- The stiff core of a toy suction dart. A soft rubber cup is moulded over its front and must not pull off in a child's hands or teeth.
- Positions in mm forward from the launcher's breech plate, dart loaded. The cup's rim lies at 50.5 and its sleeve starts at 36.
- The finished dart must be at least 57 long (EN 71-1).
- A catch, 2.6 thick, holds the dart at -1.6 to -4.2 against a 4.9 N spring. It slides in from one side, and the arriving dart must push it aside.
- The spring's ring has a 4.2 hole and pushes forward at 13. The breech hole behind it is 4.2 too.
- The barrel's mouth is 5.7.
- Light, since the spring gives only 34 mJ.
- 500,000 a year with the toys.

The tail goes back to -8.5 mm, so the dart measures 59 mm, 2 mm over the standard's limit. I mould the stem in polypropylene: it is light and tough, and the hot rubber can be moulded straight over it.

The tail is 4 mm thick for the 4.2 mm holes. Its end is a cone that lifts the catch, followed by a barb and a 2.2 mm neck where the catch drops in. The neck carries 4.9 / 3.8 = 1.3 MPa in tension. The catch holds the barb on one side only, about 1.5 mm off the axis, which adds 4.9 × 1.5 / 1.05 = 7 MPa in bending. The sum, about 8 MPa at the neck's edge, is under a third of polypropylene's yield stress of some 30 MPa, so it can stay loaded, though it will creep a little. Towards the front the neck widens in a cone, so that step doesn't hook on the holes as the dart is pushed in.

At 13 mm the stem steps up to 5.5 mm, and the spring's ring pushes on that shoulder. Three pairs of pockets leave a 1.6 mm web there and save weight. Under the cup the stem has a 3.6 mm neck, 3 mm long, and a 1.8 mm cross hole. The rubber flows round one and through the other, so it is locked on by shape.

The model, in build123d:

```python
"""Dart stem. The cup is moulded on over its neck and through its cross hole."""

import cmath
import math
from build123d import *

DRAFT = 1
WALL = 1.6
CUP_TIP = 50.5
STEM_D = 5.5
DART_L = 59  # EN 71-1 asks at least 57 of a suction dart
STEM_TIP = 45.5
SHOULDER = 13
TAIL_D = 4
NECK_D = 2.2
BARB_CONE = 1.6
CUP_KEY = 3.6
CUP_KEY_W = (38.5, 41.5)
CUP_RIVET = 1.8
STEM_POCKETS = (14.5, 19.5, 24.5)
STEM_POCKET = (3, 4)
CATCH_T = 2.6


def spot(axis, uv, w):
    u, v = (uv.real, uv.imag) if isinstance(uv, complex) else uv[:2]
    return Vector(*{"x": (w, u, v), "y": (u, w, v), "z": (u, v, w)}[axis])


def slope(degrees):
    return math.tan(math.radians(degrees))


def rectangle(u0, u1, v0, v1, r=0):
    return [(u0, v0, r), (u1, v0, r), (u1, v1, r), (u0, v1, r)]


def chain(bends, axis, w):
    """A closed wire of arcs (start, middle, end) and the straights between them."""
    edges = []
    for (a, mid, b), (following, _, _) in zip(bends, bends[1:] + bends[:1]):
        if abs(b - a) > 1e-6:
            edges.append(Edge.make_three_point_arc(*(spot(axis, p, w) for p in (a, mid, b))))
        edges.append(Edge.make_line(spot(axis, b, w), spot(axis, following, w)))
    return Wire(edges)


def polygon(corners, axis, w, inset=0):
    """An outline through corners (u, v, radius), moved inward by inset."""
    points, bends = [complex(*c[:2]) for c in corners], []
    after = points[1:] + points[:1]
    sense = math.copysign(1, sum((a.conjugate() * b).imag for a, b in zip(points, after)))
    for corner, before, p, beyond in zip(corners, points[-1:] + points, points, after):
        a, b = (p - before) / abs(p - before), (beyond - p) / abs(beyond - p)
        half = cmath.phase(b / a) / 2
        left = 1j * a * cmath.exp(1j * half)
        p += sense * left * inset / math.cos(half)
        r = max(corner[2] - inset * math.copysign(1, half * sense), 0.1) if corner[2:] and corner[2] else 0
        cut = r * abs(math.tan(half))
        bends.append((p - a * cut, p + math.copysign(r, half) * left * (1 / math.cos(half) - 1), p + b * cut))
    return chain(bends, axis, w)


def prism(corners, axis, w0, w1, draft=0, inset=0, shape=polygon):
    """An outline extruded from w0 to w1, narrowing by the draft."""
    base = shape(corners, axis, w0, inset)
    if not draft:
        return Solid.extrude(Face(base), spot(axis, (0, 0), w1 - w0))
    return Solid.make_loft([base, shape(corners, axis, w1, inset + abs(w1 - w0) * slope(draft))], ruled=True)


def post(d, axis, at, w0, w1, draft=DRAFT):
    """A round post, d across at w0, narrowing by the draft."""
    base = Plane(spot(axis, at, w0), z_dir=spot(axis, (0, 0), w1 - w0))
    if not draft:
        return Solid.make_cylinder(d / 2, abs(w1 - w0), base)
    return Solid.make_cone(d / 2, d / 2 - abs(w1 - w0) * slope(draft), abs(w1 - w0), base)


def bore(d, axis, at, w0, w1):
    return post(d, axis, at, w0, w1, 0)


def turned(profile):
    """A solid of revolution about z, from corners (r, z, radius)."""
    return Solid.revolve(Face(polygon(profile, "y", 0)), 360, Axis.Z)


def pair(shape):
    return [shape, shape.mirror(Plane.YZ)]


CATCH_W = -WALL, -WALL - CATCH_T

barb, end, r = CATCH_W[1] - 0.02, CUP_TIP - DART_L, STEM_D / 2
tail = [(0, end), (0.8, end), (TAIL_D / 2, end + BARB_CONE), (TAIL_D / 2, barb, 0.1), (NECK_D / 2, barb), (NECK_D / 2, 0.4 - WALL), (TAIL_D / 2, 1.3 - WALL), (TAIL_D / 2, SHOULDER)]
key = [(r, CUP_KEY_W[0]), (CUP_KEY / 2, CUP_KEY_W[0]), (CUP_KEY / 2, CUP_KEY_W[1]), (r, CUP_KEY_W[1])]
width, length = STEM_POCKET
with BuildPart() as stem:
    add(turned(tail + [(r, SHOULDER, 0.2), *key, (r, STEM_TIP, 0.5), (0, STEM_TIP)]))
    for w in STEM_POCKETS:
        add(pair(prism(rectangle(-width / 2, width / 2, w, w + length, 0.8), "x", r, WALL / 2, 3)), mode=Mode.SUBTRACT)
    add(bore(CUP_RIVET, "x", (0, (CUP_KEY_W[1] + STEM_TIP) / 2), -r, r), mode=Mode.SUBTRACT)

result = stem.part
```
